At a reception robot's waist, this part ties the left flank of a 3 mm ABS front cover to a 5 mm steel bar, and 120 are needed a year. The datum is the centre of the bar's 6.6 mm hole on its front face: the cover's inner wall stands about 20 mm outboard of it, leaning outward by about 23° as it rises, and the cover's rear edge is 10.5 mm in front of the bar. An M5 screw enters through the bar from behind and is undone whenever the cover is changed; a visitor's push can bring the full 50 N onto this one point, in a dry interior.

The wall is near, so a short solid block does: 30 mm high and 40 mm deep, from 11 mm inboard of the screw out to the cover. Its outer face copies the wall's lean and curve, less 0.12 mm for glue. Sintering in PA12 gives that face without a tool.

The bond covers about 1,300 mm², so 50 N is a mean of only 0.04 MPa.

The block starts 14 mm in front of the bar, inside the cover's edge. A 17 mm round boss bridges the gap to the steel. In it sits a flanged M5 brass insert, since a thread cut in nylon would wear with repeated removal. The hole is 6.4 mm wide and 10 mm deep for an 8 mm insert, which leaves room for displaced plastic, and the flange is sunk 1 mm so that brass meets the bar.

The part in build123d (millimetres):

```python
"""Left waist lug, left as one faces the robot. It is drawn in its place in the robot: the datum, the centre of the bar's hole on its front face, is at (-173, 10, 640); -y is the front and z is up."""

import math
from bisect import bisect
from functools import cache
from itertools import accumulate
from build123d import *

WALL = 3
BOND = 0.12  # glue line
DRAFT = math.tan(math.radians(3))
RUN_OUT = 16  # the surfaces run on behind the parting
FAR = 700
TORSO = [
    (410, 108, 286, 8, 50, 150, 2, 70, 2.5),
    (440, 111, 270, 8, 66, 205, 2, 80, 2.5),
    (458, 113, 260, 8, 80, 264, 2, 84, 2.5),
    (476, 117, 248, 7.5, 94, 277, 1.95, 89, 2.5),
    (512, 127, 211, 6.5, 110, 279, 1.9, 100, 2.5),
    (545, 145, 163, 5, 124, 279, 1.85, 113, 2.5),
    (575, 166, 131, 4.2, 137, 278, 1.85, 126, 2.5),
    (610, 185, 118, 3.7, 152, 277, 1.85, 139, 2.5),
    (650, 202, 114, 3.4, 169, 274, 1.9, 152, 2.5),
    (725, 224, 112, 3.2, 195, 269, 2.1, 173, 2.5),
    (805, 233, 108, 3, 216, 262, 2.75, 187, 2.5),
    (860, 231, 102, 3, 227, 257, 3.4, 192, 2.5),
    (905, 221, 93, 3, 233, 262, 3.8, 193, 2.5),
    (970, 194, 78, 3, 229, 274, 3.7, 188, 2.4),
    (1040, 158, 62, 3, 208, 258, 3.3, 171, 2.3),
    (1107, 120, 48, 3, 173, 212, 2.9, 141, 2.2),
    (1160, 80, 34, 3, 121, 144, 2.6, 98, 2.1),
    (1187, 45, 20, 3, 70, 82, 2.3, 57, 2),
    (1197, 22, 10, 3, 34, 39, 2.1, 28, 2),
    (1200, 7, 4, 3, 12, 13, 2, 10, 2),
]
COVE = 20  # the higher, the tighter the cove between breast and flank
TUBE = 20
WAIST_BAR = (640, 183, 173, 148)
LUG_WEB = 6  # of the sintered lugs and ribs
INSERT_L, INSERT_HOLE = {3: 4, 4: 6, 5: 8, 6: 8}, {3: 4, 4: 5.6, 5: 6.4, 6: 8}  # heat-set inserts
INSERT_FLANGE = (8, 1)  # of the shells' M5 inserts; it bears on bar or plate


def even(rows, count, by=(0, 1, 2)):
    """Rows at even steps of the sizes named in by, on smooth curves through the given rows."""
    steps = [math.hypot(*(b[k] - a[k] for k in by)) for a, b in zip(rows, rows[1:])]
    rates = [[(v - u) / h for u, v in zip(a, b)] for a, b, h in zip(rows, rows[1:], steps)]
    slopes = [rates[0], *([math.copysign(min(abs(p * k + q * h) / (h + k), 3 * abs(p), 3 * abs(q)), p) * (p * q > 0) for p, q in zip(a, b)] for a, b, h, k in zip(rates, rates[1:], steps, steps[1:])), rates[-1]]
    marks, out = [0, *accumulate(steps)], []
    for i in range(count):
        run = marks[-1] * i / (count - 1)
        k = min(bisect(marks, run), len(steps)) - 1
        t, h = (run - marks[k]) / steps[k], steps[k]
        out.append([(1 + 2 * t) * (1 - t) ** 2 * a + t * (1 - t) ** 2 * h * p + t * t * (3 - 2 * t) * b + t * t * (t - 1) * h * q for a, b, p, q in zip(rows[k], rows[k + 1], slopes[k], slopes[k + 1])])
    return out


def quarter(lobes, count, drop=0):
    """A quarter section (across, y) from the front round to behind the parting, with its draft. Lobes (half width, reach, fullness) flow into each other."""
    fine = []
    for k in range(121):
        sin, cos = math.sin(math.pi * k / 240), abs(math.cos(math.pi * k / 240))
        radius = sum(((sin / half) ** n + (cos / reach) ** n) ** (-COVE / n) for half, reach, n in lobes) ** (1 / COVE)
        fine.append((radius * sin, -radius * cos))
    half = fine[-1][0]
    fine = [(u * (1 + DRAFT * y / half), y) for u, y in fine] + [(half + DRAFT * RUN_OUT, RUN_OUT)]
    return even([(-drop, fine[0][1])] * bool(drop) + fine, count, (0, 1))


def arches(rows, count):
    """Level sections, one for each row (z, lobes). Toward the crown they dip at the front, for draft."""
    sections = [quarter(lobes, count) for _, lobes in rows]
    widest = max(range(len(rows)), key=lambda k: sections[k][-1][0])
    dips = [DRAFT * max(1 - s[-1][0] / sections[widest][-1][0], 0) ** 2 * (k > widest) for k, s in enumerate(sections)]
    return [[(u, y, z + dip * y) for u, y in [(-u, y) for u, y in s[:0:-1]] + s] for (z, _), s, dip in zip(rows, sections, dips)]


def faired(rows, passes):
    """Each row drawn toward its neighbours, which takes ripples out of a surface."""
    for _ in range(passes):
        rows = [rows[0], *([(a + 2 * b + c) / 4 for a, b, c in zip(*three)] for three in zip(rows, rows[1:], rows[2:])), rows[-1]]
    return rows


def inward(grid, wall, ring=False):
    """The sections moved square to the surface by wall; the first and the last stay flat."""
    out, last = [], len(grid[0]) - 1
    for i, row in enumerate(grid):
        before, after, points = grid[max(i - 1, 0)], grid[min(i + 1, len(grid) - 1)], []
        for j, point in enumerate(row):
            ahead, behind = (row[(j + 1) % len(row)], row[j - 1]) if ring else (row[min(j + 1, last)], row[max(j - 1, 0)])
            (a, b, c), (d, e, f) = [p - q for p, q in zip(ahead, behind)], [p - q for p, q in zip(after[j], before[j])]
            normal = (b * f - c * e, c * d - a * f, a * e - b * d)
            points.append(Vector([p - wall * n / math.hypot(*normal) for p, n in zip(point, normal)]))
        if i in (0, len(grid) - 1):
            square = (Vector(row[last // 3]) - Vector(row[0])).cross(Vector(row[2 * last // 3]) - Vector(row[0])).normalized()
            points = [p - square * (p - points[last // 2]).dot(square) for p in points]
        out.append(points)
    return out


def body(grid, wall):
    """The solid behind a surface that faces -y, or the room that lies wall inside it."""
    wires = []
    for row, points in zip(grid, inward(grid, wall)):
        corners = []
        for k, near in ((-1, -2), (0, 1)):
            if row[k][1] > RUN_OUT - 0.01:
                points[k] += (points[k] - points[near]) * ((RUN_OUT - points[k].Y) / (points[k].Y - points[near].Y))
            else:
                corners.append(Vector(points[k].X, RUN_OUT, points[k].Z))
        back = Wire.make_polygon([points[-1], *corners, points[0]], close=False)
        wires.append(Wire([Edge.make_spline(points, parameters=list(range(len(points)))), *back.edges()]))
    return Solid.make_loft(wires)


@cache
def torso_rows(count):
    return even(faired(even(TORSO, 100, (0, 4, 5)), 3), count, (0, 4, 5))


@cache
def chest_body(wall):
    sections = [faired(section, 1) for section in arches([(r[0], [r[1:4], r[4:7]]) for r in torso_rows(100)], 44)]
    return body(list(zip(*(faired(line, 1) for line in zip(*sections)))), wall)


def slab(x, y, z):
    """A block between the limits given on each axis."""
    return Solid.make_box(x[1] - x[0], y[1] - y[0], z[1] - z[0], Plane((x[0], y[0], z[0])))


def spot(point, way):
    """A place whose z points that way."""
    return Plane(point, z_dir=way).location


def bore(diameter, depth):
    """A cylinder from z = 0 down: a hole where it is taken away, a boss where it is added."""
    return Solid.make_cylinder(diameter / 2, depth, Plane((0, 0, -depth)))


def insert_hole(size):
    return bore(INSERT_HOLE[size], INSERT_L[size] + 2)


def flanged_hole():
    return insert_hole(5) + bore(INSERT_FLANGE[0] + 0.3, INSERT_FLANGE[1])


def beside_web(shape, x, z):
    """Two pockets that leave of a block a flange along the shell, and a web at x."""
    return [slab(sorted((x + side * LUG_WEB / 2, x + side * 30)), (-FAR, 0), z) & shape(2 * WALL) for side in (-1, 1)]


@cache
def shell_lug(shape, bar, upright=False):
    """Bonded inside a front shell."""
    z, _, x, _ = bar
    face = spot((x, TUBE / 2, z), (0, 1, 0))
    with BuildPart() as lug:
        add(slab((x - 11, x + 11 if upright else FAR), (-44, -4), (z - 15, FAR if upright else z + 15)) & shape(WALL + BOND))
        if upright:
            add(beside_web(shape, x, (z + 11, FAR)), mode=Mode.SUBTRACT)
        add(face * bore(17, 16))
        add(face * flanged_hole(), mode=Mode.SUBTRACT)
    return lug.part


side = -1
part = shell_lug(chest_body, WAIST_BAR)
side = side

result = part if side > 0 else mirror(part, Plane.YZ)
```
